- Job: a running surface for the rollers of a ceiling carriage, inside a C-shaped rail of extruded 6063 aluminium, 4,000 mm long.
- Each of two rails needs three such surfaces: floor, roof and back wall. One part should serve all.
- Main rollers: steel, 62 mm across, 30 mm wide with 1 mm bevels. From the rail's back face they cover 15 to 45 mm in one rail and 18 to 48 mm in the other.
- Side rollers, 12 mm wide, run along the back wall.
- Measured from the rail's middle, the rollers reach 1,520 mm one way and 1,650 mm the other.
- Load per main roller: up to 4.8 kN down, 2.7 kN up.
- The rail's recesses can follow the part.
- Indoors, dry, wiped now and then.
- 900 a year.

A steel roller at 4.8 kN presses a steel surface with about 450 MPa. On bare 6063 it would still be about 320 MPa, close to where that alloy starts to yield, and the same line is rolled over for years. A hard liner is needed: wear steel of 450 HB, which comes as 3 mm sheet and needs no heat treatment.

The strip is 30 x 3 mm. The width matches the roller; on the rail where the rollers sit 3 mm further out, about 26 mm still bears. At 3,400 mm it reaches 1,700 mm each way from the middle, 50 mm past the longer side, so it can be laid either way round and on any of the three faces.

It has no holes. It is bonded in, so the rollers meet no screw heads. It is cut from the sheet by laser and deburred, and needs no other work.

The part in build123d (millimetres):

```python
"""Stand track."""

import math
from build123d import *

TRACK_W = 30
TRACK_T = 3
STAND_TRACK_L = 3400
Z = Vector(0, 0, 1)


def oblong(u0, u1, v0, v1, r=0):
    return [(u0, v0, r), (u1, v0, r), (u1, v1, r), (u0, v1, r)]


def path(points, closed=False):
    """Lines through (u, v) or (u, v, radius); corners with a radius are rounded."""
    at, runs = [Vector(p[0], p[1]) for p in points], []
    for k, p in enumerate(points):
        if len(p) < 3 or p[2] <= 0 or not closed and k in (0, len(points) - 1):
            runs.append([at[k]])
            continue
        a, b = (at[k - 1] - at[k]).normalized(), (at[(k + 1) % len(at)] - at[k]).normalized()
        half = math.radians(a.get_angle(b)) / 2
        leg, rise = p[2] / math.tan(half), p[2] / math.sin(half) - p[2]
        runs.append([at[k] + a * leg, at[k] + (a + b).normalized() * rise, at[k] + b * leg])
    edges = []
    for k, run in enumerate(runs):
        if len(run) == 3:
            edges.append(Edge.make_three_point_arc(*run))
        after = runs[(k + 1) % len(runs)][0]
        if (closed or k + 1 < len(runs)) and (after - run[-1]).length > 1e-5:
            edges.append(Edge.make_line(run[-1], after))
    return Wire(edges)


def area(points):
    return sum(a[0] * b[1] - b[0] * a[1] for a, b in zip(points, points[1:] + points[:1])) / 2


def outline(points, *holes):
    """A face in XY that looks up."""
    return Face(path(points if area(points) > 0 else points[::-1], True), [path(h, True) for h in holes])


def shifted(points, by, closed=False):
    """The same run of lines and radii, moved to its left."""
    at, out = [Vector(p[0], p[1]) for p in points], []
    for k, p in enumerate(points):
        before = at[k] - at[k - 1] if closed or k else at[1] - at[0]
        after = at[(k + 1) % len(at)] - at[k] if closed or k + 1 < len(at) else before
        a, b = Z.cross(before.normalized()), Z.cross(after.normalized())
        to = at[k] + (a + b) * (by / (1 + a.dot(b)))
        radius = p[2] if len(p) > 2 else 0
        out.append((to.X, to.Y, radius and max(radius - math.copysign(1, before.cross(after).Z) * by, 1)))
    return out


def inset(points, by):
    return shifted(points, math.copysign(1, area(points)) * by, True)


def disc(r, at=(0, 0)):
    return Pos(*at) * Face(Wire.make_circle(r))


FEATURES = []


def noted(kind, **sizes):
    FEATURES.append((kind, sizes))


def bar(section, start, end, plane=Plane.XY, bevel=0):
    """A length of stock or extrusion along the plane's normal."""
    w, h, wall, r = (section.get(k, 0) for k in ("w", "h", "wall", "r"))
    if section["type"] == "polygon":
        face = outline(section["outline"], *section.get("holes", []))
    elif section["type"] == "round":
        face = disc(section["d"] / 2)
    else:
        rim = oblong(-w / 2, w / 2, -h / 2, h / 2, r)
        face = outline(rim, *([inset(rim, wall)] if wall else []))
    noted("bar", section=section, start=start, end=end, plane=plane, bevel=bevel, stock=extrude(plane.offset(start) * face, end - start, dir=plane.z_dir))
    if bevel:
        split(bisect_by=Plane(plane.offset(end).origin, z_dir=plane.z_dir - plane.y_dir * math.tan(math.radians(bevel))), keep=Keep.BOTTOM)


def flat_bar(w, h):
    return {"type": "rect", "w": w, "h": h}


length = STAND_TRACK_L

with BuildPart() as p:
    bar(flat_bar(TRACK_W, TRACK_T), -length / 2, length / 2, Plane.YZ)

result = p.part
```
